On a palletizing robot's wrist, the air valve for the gripper needs a mount, and so do the cables that pass it. Take the midpoint between the wrist's two M8 threads as the datum; they lie 50 mm apart on a level line, in a machined pad.

- Valve: 1.1 kg, 80 mm wide, 120 high and 48 thick. It is held by two M6×55 screws from the front, 170 and 225 mm above the datum. Its air hose enters at the side, 260 mm above the datum.
- Cable clamp: two M6 screws, 50 mm to one side, 12 mm below and 42 mm above the datum.
- A cable tie must be threaded through 40 mm to the other side and 35 mm above.
- Once it is mounted, no spanner reaches behind it.
- A snagged hose may tug the valve with 200 N.
- 200 a year.

With no access from behind, the M6 screws need threads in the bracket itself. An 8 mm plate gives them enough, and the valve's 55 mm screws go 7 mm into it without coming through.

The outline follows its load. It is 120 mm wide at the foot, where the two M8 screws, the clamp and the tie's hole sit, and narrows to 40 mm at its top, behind the valve. A tug of 200 N on the valve's air hose bends the plate with 200 × 0.26 = 52 N m at the M8 screws. Less their holes, the section there is 102 × 8 mm, and the stress is 48 MPa.

A flat plate does it all, so it is laser-cut from S235. The tie's hole is the same 9 mm as the two for the M8 screws. The four threads are made in a jig, then it is tumbled and painted.

CAD program (FreeCAD, mm):

```python
"""Valve bracket. X runs level, Y up, and the front looks toward -Z. The datum, midway between the wrist's two M8 threads, is at (0, 235, -140)."""

import FreeCAD as App
import Part
from FreeCAD import Vector

CLAMP_SCREWS = (-27, 27)
CLEAR = {3: 3.4, 4: 4.5, 5: 5.5, 6: 6.6, 8: 9, 10: 11, 12: 13.5, 16: 17.5, 24: 25}

VALVE_PAD_X, VALVE_PAD_SCREWS = -140, [(-25, 235), (25, 235)]
VALVE_SCREWS, WRIST_CLAMP_AT = [(0, 405), (0, 460)], (-50, 250)
BRACKET_TIE = (40, 270)  # a hole for a cable tie

thickness = 8
back = VALVE_PAD_X - thickness

# corners of the outline (x, y, r)
outline = [(-70, 205, 10), (50, 205, 10), (50, 300, 20), (20, 475, 10), (-20, 475, 10), (-70, 300, 20)]
points = [Vector(x, y, back) for x, y, r in outline]
plate = Part.Face(Part.makePolygon(points + points[:1])).extrude(Vector(0, 0, thickness))

for radius in (20, 10):
    middles = [Vector(x, y, back + thickness / 2) for x, y, r in outline if r == radius]
    edges = [e for e in plate.Edges if any(e.CenterOfMass.distanceToPoint(m) < 0.01 for m in middles)]
    plate = plate.makeFillet(radius, edges)

holes = [Part.makeCylinder(CLEAR[8] / 2, thickness + 2, Vector(x, y, back - 1))
         for x, y in [*VALVE_PAD_SCREWS, BRACKET_TIE]]

# M6 threads, right through the plate
clamp_screws = [(WRIST_CLAMP_AT[0], WRIST_CLAMP_AT[1] + v) for v in CLAMP_SCREWS]
holes += [Part.makeCylinder(6 / 2, thickness + 2, Vector(x, y, back - 1))
          for x, y in VALVE_SCREWS + clamp_screws]

result = plate.cut(holes)
Part.show(result)
```
